A cordless pipette parks in front of a stainless column, beside a dosing nozzle. Design a guard against splashes and knocks from the front and left. The robot lifts the pipette 8 mm and takes it out to the right, so that side stays open.

Datum: x from the column's left edge, y forward from its front face, z from the deck.

- Pipette: axis at x = 157, y = 55. Nose down to z = 197; 38 mm collar at z = 348 to 382; above it a body 28 wide and 44 deep, up to z = 512.
- Nozzle's lift axis: fills the space up to x = 107 and y = 55, from z = 148 to 416. Beyond y = 75 its arm stays left of x = 91.
- Column: the right edge starts at x = 176, z = 176, and leans 5.5 degrees to the right up to z = 640. The guard follows this lean.

It bears no load but wiping with ethanol. 40 a year.

Two sides need cover and two stay free, so the guard is an angle in plan: a front and a left wall from one sheet with one bend. It is 1.5 mm stainless 304, laser cut, welded to the column and passivated, so wiping has no coating to attack.

The front is 72 mm wide and 456 mm long, and leans with the column's edge. It stands 95 mm out, which leaves 16.5 mm in front of the pipette's body. At the collar it reaches more than 13 mm past the right side.

The left wall reaches the column only over 210 mm of its length, from 110 to 320 mm above the lower end. Further down, a full wall would run into the nozzle's lift axis: at the lower end its outer face is at x = 102, and the axis reaches 107. At 110 mm the lean has carried it nearly 6 mm clear. Above and below this stretch, a 20 mm return stays along the front and keeps it stiff.

Behind the lower return, the bent sheet alone would leave the pipette's nose open to the left from z = 197 to 293, its lowest 96 mm, beside the dosing nozzle. A flat strip of the same sheet closes this gap. It is 93.5 mm deep and 115 mm high, and is welded upright between column and front from z = 183 to 298. With its outer face at x = 114.5, the strip clears the lift axis by 7.5 mm. Its top laps 5 mm behind the leaning left wall, where a weld along the wall's lower edge closes the joint. Its upper front corner is trimmed to fit the bend.

The part in FreeCAD (millimetres):

```python
"""Pipette shield, drawn upright.

The origin is on the column's front face, at the middle of the shield's width and at its lower end:
x = 138, y = 0, z = 180 from the brief's datum. Forward is -y here.
In place, the shield leans 5.5 degrees to the right about the y axis.
"""

import math
import FreeCAD as App
import Part
from FreeCAD import Vector

T = 1.5  # sheet, bent at an inside radius of one thickness
COLUMN_ZS = (1076, 1540)  # ends of the column's leaning edge, from the floor; the deck is at 900
SHIELD_W = 72
SHIELD_DEEP = 95
LEAN = 5.5
STRIP_X, STRIP_Z, STRIP_H = -23.5, 3, 115  # outer face, lower end and height of the side strip, in place

high = COLUMN_ZS[1] - COLUMN_ZS[0] - 8
left, right = -SHIELD_W / 2, SHIELD_W / 2
front = -SHIELD_DEEP
bend = Vector(left + 2 * T, front + 2 * T, 0)
diagonal = Vector(-math.sqrt(0.5), -math.sqrt(0.5), 0)

# Section of the bent sheet, seen from above
outer_leg = Vector(left, bend.y, 0)
outer_front = Vector(bend.x, front, 0)
inner_front = Vector(bend.x, front + T, 0)
inner_leg = Vector(left + T, bend.y, 0)
section = Part.Wire([
    Part.Arc(outer_leg, bend + diagonal * (2 * T), outer_front).toShape(),
    Part.LineSegment(outer_front, Vector(right, front, 0)).toShape(),
    Part.LineSegment(Vector(right, front, 0), Vector(right, front + T, 0)).toShape(),
    Part.LineSegment(Vector(right, front + T, 0), inner_front).toShape(),
    Part.Arc(inner_front, bend + diagonal * T, inner_leg).toShape(),
    Part.LineSegment(inner_leg, Vector(left + T, 0, 0)).toShape(),
    Part.LineSegment(Vector(left + T, 0, 0), Vector(left, 0, 0)).toShape(),
    Part.LineSegment(Vector(left, 0, 0), outer_leg).toShape(),
])
shield = Part.Face(section).extrude(Vector(0, 0, high))

for z0, z1 in ((0, 110), (320, high)):  # clear of the nozzle axis and the pipette
    shield = shield.cut(Part.makeBox(SHIELD_W, SHIELD_DEEP - 20, z1 - z0, Vector(left, 20 - SHIELD_DEEP, z0)))

# Side strip past the nozzle axis, upright in place; its front and top edges run into the sheet, where they are welded
strip = Part.makeBox(T, SHIELD_DEEP - T / 2, STRIP_H, Vector(STRIP_X, front + T / 2, STRIP_Z))
strip.rotate(Vector(0, 0, 0), Vector(0, 1, 0), -LEAN)
shield = shield.fuse(strip)

result = shield.removeSplitter()
Part.show(result)
```
